Three joints of a heavy robot arm each need a fixed post that halts the moving side if the control fails. The post stands in a 50 mm bore, 62 mm deep, in an iron or aluminium casting, and carries a polyurethane sleeve of 50 bore, 64 outside and 46 length, which must not creep off. A steel tube strikes the sleeve from the side, with its axis up to 32 mm above the casting's face, and folds at up to 175 kN. On one joint another casting passes 59 mm above that face. The post has to survive the crash and stay tight without maintenance. With three on each robot, the yearly need is 600.

The post must outlast the tube that hits it. At the mouth of the bore the moment is 175 kN × 32 mm = 5.6 kN m, which bends a 50 mm round with about 455 MPa. Mild steel would bend over, so I take tempered 42CrMo4 bar, which yields at about 650 MPa in this thickness.

It is a plain turned piece with a ground shank. The shank is 50.05 mm for a press fit over the full 60 mm, so no screw has to hold it. A collar 62 mm across and 4 mm thick stops the post at the casting's face and gives the sleeve its seat. A circlip groove starting 50 mm above the face keeps the sleeve on. The post ends at 56 mm, 3 mm short of the casting that passes over it.

CAD program (CadQuery, mm):

```python
"""Stop post."""

import cadquery as cq

TIGHT = 0.05
LEAD = 0.8  # lead-in chamfers
CLIP_GROOVE, CLIP_SLOT = 47, 2.15  # DIN 471
STOP_D = 50
STOP_DEPTH = 60
STOP_COLLAR = 4
STOP_TOP = 56
BUFFER_TOP = 50

spigot = (
    cq.Workplane("XY")
    .circle((STOP_D + TIGHT) / 2)
    .extrude(-STOP_DEPTH)
    .faces("<Z")
    .edges()
    .chamfer(LEAD)
)
collar = (
    cq.Workplane("XY")
    .circle((STOP_D + 12) / 2)
    .extrude(STOP_COLLAR)
    .faces("<Z or >Z")
    .edges()
    .chamfer(LEAD)
)
post = (
    cq.Workplane("XY", origin=(0, 0, STOP_COLLAR))
    .circle(STOP_D / 2)
    .extrude(STOP_TOP - STOP_COLLAR)
    .faces(">Z")
    .edges()
    .chamfer(LEAD)
)

# the groove for a circlip that bears on the buffer's top face
groove = (
    cq.Workplane("XY", origin=(0, 0, BUFFER_TOP))
    .circle(STOP_D / 2 + 1)
    .circle(CLIP_GROOVE / 2)
    .extrude(CLIP_SLOT)
)

result = spigot.union(collar).union(post).cut(groove)
```
